The base joins the two uprights of a hand-cranked sheet-rolling machine and fixes them to a workshop bench with four M10 bolts. Measured from its centre, the uprights' feet are 52 mm long and 170 mm wide, centred 534 mm to the left and right; each is held by two M12 bolts, 60 mm in front of and behind the centreline, entered from below with 12.5 mm of head and washers and room for a socket. A swung-out roll tips the left upright toward the right one with about 100 N m, the hand pushes with up to 175 N at 500 mm above the bench, the feet may stand at most 50 mm above the bench, and 600 bases are needed a year.

The uprights must stay in line under a tipping load, with bolt heads hidden beneath them. I fold a hat section from 4 mm S235 plate: 170 mm across the top, 36 mm high, 226 mm over the flanges and 1,120 mm long, so it ends flush with the uprights.

It weighs about 10 kg. A flat 10 mm plate of the same outline would weigh 20 kg and be roughly a tenth as stiff. The 32 mm of height inside takes the 12.5 mm bolt stack with 19.5 mm to spare. A socket is too long to fit in there as well, so it comes in through the open underside, and the uprights are bolted on before the base goes on the bench.

Laser cutting and four bends need no special tooling at this volume. All bends share a 4 mm inside radius. The 13 mm frame holes and 11 mm bench holes stay clear of them, so they remain round. The bench holes sit in the flanges, at 480 mm and 102.5 mm from the centre, where a spanner reaches them from above. The plate is painted after bending.

CAD program (CadQuery, mm):

```python
"""Base."""

import cadquery as cq

BASE_W, BASE_H, BASE_FLANGES, BASE_T, BASE_R = 170, 36, 226, 4, 4
BENCH_HOLE, BENCH_X, BENCH_Y = 11, 480, 102.5  # for M10 bench bolts
ROLL_L = 1000
END_GAP = 8  # from roll to frame
FRAME_T = 52
BOLT_Y, BOLT_HOLE = 60, 13
X_IN = ROLL_L / 2 + END_GAP
X_MID, X_OUT = X_IN + FRAME_T / 2, X_IN + FRAME_T

side, flange = BASE_W / 2, BASE_FLANGES / 2
half = [
    (side - BASE_T, BASE_H - BASE_T),
    (side - BASE_T, 0),
    (flange, 0),
    (flange, BASE_T),
    (side, BASE_T),
    (side, BASE_H),
]
base = (
    cq.Workplane("YZ")
    .polyline(half + [(-y, z) for y, z in half[::-1]])
    .close()
    .extrude(X_OUT, both=True)
)

# inside of the bends, then outside
base = (
    base.edges("|X exc (>Z or <Z)")
    .filter(lambda e: abs(e.Center().y) < side + BASE_T)
    .fillet(BASE_R)
)
base = (
    base.edges("|X and (>Z or <Z)")
    .filter(lambda e: abs(e.Center().y) < side + BASE_T)
    .fillet(BASE_R + BASE_T)
)

base = (
    base.copyWorkplane(cq.Workplane("XY", origin=(0, 0, BASE_H)))
    .rarray(2 * BENCH_X, 2 * BENCH_Y, 2, 2)
    .hole(BENCH_HOLE)
    .rarray(2 * X_MID, 2 * BOLT_Y, 2, 2)
    .hole(BOLT_HOLE)
)

result = base
```
